Design the lug by which a tiller hangs on the tail of a tracked robot; each robot has two, so 40 are needed a year. Measure from the hull's lower rear edge. The pivot is 55 mm behind it and 50 mm above, and takes a 22 mm pin in a stock polymer bush, 25 mm outside and 15 mm long. The tiller's two arms leave a 17 mm gap for the lug. The hull's floor and rear wall are only 3 mm sheet, bent to a 7 mm outside radius where they meet, but a 40 mm deep cross beam lies under the floor, its rear face 249 mm ahead of the edge. The lift can push 3.75 kN forward into each lug, and the tool weighs 0.6 kN on each. Salt and wet sand reach everything.

Thin sheet can't take a point load, so the lug has to reach something stiff. It is one flat S355 plate, 15 mm thick, laser-cut and welded on. A tail about 30 mm deep runs 249 mm forward under the floor and ends against the cross beam. The rear part climbs the wall to 130 mm above the floor, so the forward push spreads over a long weld.

The thickness matches the bush and leaves 1 mm on each side between the arms. At 3.75 kN the bush sees 3,750 / (22 × 15) = 11 MPa. The bore is reamed to 25 mm, because a laser-cut hole isn't true enough for a press fit.

Beyond the pivot the plate ends 30 mm behind the pin's centre, with 28 mm corner radii. The inner corner's 5 mm radius clears the hull's rounded bend.

CAD program (CadQuery, mm):

```python
"""Hitch lug. Runs under the floor to the rear cross beam, and carries a polymer bush.
X points to the tail and Y up; the hull's lower rear edge is at (505, 190), not at the origin."""

import cadquery as cq

HULL_BACK = 505
HULL_LOW = 190
BEAM = (80, 40, 4)
BEAMS_X = (-228, 216)
PIVOT = (560, 240)
HITCH_T = 15
HITCH_PIN = 22


def outline(points, thickness):
    """A plate with a closed outline; a point's third number rounds that corner."""
    plate = cq.Workplane("XY").polyline([p[:2] for p in points]).close().extrude(thickness)
    for p in points:
        if len(p) > 2 and p[2]:
            corner = cq.selectors.NearestToPointSelector((p[0], p[1], thickness / 2))
            plate = plate.edges(corner).fillet(p[2])
    return plate


start = BEAMS_X[1] + BEAM[0] / 2
lug = outline(
    [
        (start, HULL_LOW),
        (HULL_BACK, HULL_LOW, 5),
        (HULL_BACK, 320),
        (HULL_BACK + 12, 320, 5),
        (PIVOT[0] + 30, PIVOT[1] + 14, 28),
        (PIVOT[0] + 30, PIVOT[1] - 16, 28),
        (HULL_BACK + 15, HULL_LOW - 32, 20),
        (start, HULL_LOW - 28),
    ],
    HITCH_T,
)
bore = cq.Workplane("XY").center(*PIVOT).circle((HITCH_PIN + 3) / 2).extrude(HITCH_T)

result = lug.cut(bore)
```
